A drone's plastic canopy is held at four points by small brackets on the floor plate, and I'd like you to design that bracket. Measure from the body's centre line and the plate's top face.

An M3 screw comes up through the plate at 106 mm, and also holds a tray underneath. The plate ends at 111.5 mm. The canopy's inner face is at 117.35 mm where its own M3 screw comes in, 11.9 mm up. The face leans 3 degrees inward as it rises, and the screw is square to it.

The tray's wall has a notch 18 mm wide for the bracket to pass. Nobody can hold a nut in there once the canopy is on. Allow for a 50 N tug on the canopy by hand. Rain and spray mist may reach it. 1200 a year.

Two faces, nearly square to each other, with a thread in each: that is a bent strip. I laser-cut it from 5052-H32 sheet, which bends without cracking, fold it on the brake and tap both holes, so no nuts are needed.

The sheet is 3.04 mm thick, which gives an M3 thread six turns. At 16 mm wide it passes the notch with 1 mm each side. A 50 N tug at 12 mm height makes 0.6 N m, or 24 MPa in the bend.

The foot runs from 101 mm past the plate's edge to the canopy. There the flange turns up by 93 degrees, so that it lies flat on the leaning wall and the screw doesn't distort the plastic. It stands 18 mm high. The inside bend radius is 3.2 mm, about the sheet's thickness.

CAD program (build123d, mm):

```python
"""Shell bracket."""

from functools import cache
from math import cos, radians, sin, tan
from build123d import *

ARM_Z = 300
THICK_SHEET = 3.04
PITCH = {3: 0.5, 4: 0.7, 5: 0.8}
SEAT_H = 38
DECK_Z = ARM_Z - SEAT_H / 2  # top of the bottom plate
BRACKET_W = 16
BRACKET_FOOT = 101
BRACKET_SCREW_X = 106
BRACKET_H = 18
BRACKET_R = 3.2
RIM_Z = 271
CANOPY_WALL = 2
DRAFT = 3
CANOPY_PLAN = (120.5, 134, 138.5)  # at the rim
CANOPY_SCREW_Z = 293
UP = (Align.CENTER, Align.CENTER, Align.MIN)
X = Vector(1, 0, 0)
Z = Vector(0, 0, 1)


def polar(radius, angle, z=0):
    return Vector(radius * cos(radians(angle)), radius * sin(radians(angle)), z)


def facing(at, along):
    return Plane(at, z_dir=along).location


def drilled(at, along, d, depth, **more):
    return dict(at=tuple(at), along=tuple(along), d=d, depth=depth, **more)


def tapped(at, along, m, depth, **more):
    return drilled(at, along, m - PITCH[m], depth + 3 * PITCH[m], tap=m, tap_depth=depth, **more)


def drill(holes):
    """Holes with their drill points, threads and countersinks."""
    for h in holes:
        with Locations(facing(h["at"], h["along"])):
            Cylinder(h.get("ream", h["d"]) / 2, h["depth"], align=UP, mode=Mode.SUBTRACT)
            with Locations((0, 0, h["depth"])):
                Cone(h["d"] / 2, 0, 0.3 * h["d"], align=UP, mode=Mode.SUBTRACT)
            if "tap" in h:
                Cylinder(h["tap"] / 2, h["tap_depth"], align=UP, mode=Mode.SUBTRACT)
            if "countersink" in h:
                Cone(h["countersink"] / 2, 0, h["countersink"] / 2, align=UP, mode=Mode.SUBTRACT)


CANOPY_SIDE = CANOPY_PLAN[0] - (CANOPY_SCREW_Z - RIM_Z) * tan(radians(DRAFT))
WALL_NORMAL = Vector(cos(radians(DRAFT)), 0, sin(radians(DRAFT)))
BRACKET_WALL = Vector(CANOPY_SIDE, 0, CANOPY_SCREW_Z - DECK_Z) - WALL_NORMAL * CANOPY_WALL
BRACKET_HEEL = BRACKET_WALL.X + BRACKET_WALL.Z * tan(radians(DRAFT))
BRACKET_HOLES = [tapped((BRACKET_SCREW_X, 0, 0), Z, 3, 4), tapped(BRACKET_WALL, -WALL_NORMAL, 3, 4)]


@cache
def make_shell_bracket():
    with BuildPart() as bracket:
        with BuildSketch(Plane.XZ):
            with BuildLine() as back:
                FilletPolyline((BRACKET_FOOT, 0), (BRACKET_HEEL, 0), tuple(polar(BRACKET_H, 90 + DRAFT) + X * BRACKET_HEEL)[:2], radius=BRACKET_R + THICK_SHEET)
                offset(back.line, THICK_SHEET, side=Side.LEFT)
            make_face()
        extrude(amount=BRACKET_W / 2, both=True)
        drill(BRACKET_HOLES)
    return bracket.part


result = make_shell_bracket()
```
